- Shows the light of the status LEDs through the roof of a sealed pool-robot housing, and keeps water out.
- Datum: the seat in the roof.
- Seat: 6.3 mm across, about 1 mm deep. Below it, a 4.1 mm hole runs 5 mm down.
- Circuit board: its upper face lies 31.2 mm below the seat. Keep 2.5 mm above it free for the LEDs.
- Above: an outer cover, open over 11.5 x 6 mm at its underside and slightly wider at its top; its underside is 2.5 mm over the seat, its top 5.6 mm.
- Water pressure: 30 kPa from outside at 3 m.
- Sunlight, chlorinated water, 5 to 35 °C.
- One per robot, 30,000 a year.

A flat window would leave the LEDs about 25 mm below a narrow hole, dim and visible only from straight above. I make the window a light pipe that reaches down to them.

It is moulded in clear polycarbonate, which is tough and carries light well over this length. The pipe ends 28.7 mm below the seat, 2.5 mm over the board. It is 4 mm across for the first 3 mm, a close fit in the 4.1 mm hole, then tapers to 3.4 mm at the tip. The taper lets the long pipe draw from the mould.

A flange 6 mm across and 1.8 mm thick lies in the seat and is bonded there. It sits on the wet side, so the pool pushes it home: 0.03 MPa x 28 mm² = 0.85 N. The adhesive only has to seal, not to hold against pressure.

The part in CadQuery (millimetres):

```python
"""LED window. A light pipe; the origin is under its flange."""

import math
import cadquery as cq

TOP_X = -35
TOP_Z = 286.5
TOP_R = 200
COVER_H = 4.5
LED_X = 8
BOARD_Z = 245


def top_at(x, depth=0):
    return TOP_Z - TOP_R + math.sqrt((TOP_R - depth) ** 2 - (x - TOP_X) ** 2)


LED_SEAT_Z = top_at(LED_X, COVER_H) - 1

window = (
    cq.Workplane("XZ")
    .polyline([(0, BOARD_Z + 2.5 - LED_SEAT_Z), (1.7, BOARD_Z + 2.5 - LED_SEAT_Z), (2, -3), (2, 0), (3, 0), (2.95, 1.8), (0, 1.8)])
    .close()
    .revolve(360, (0, 0, 0), (0, 1, 0))
)

result = window
```
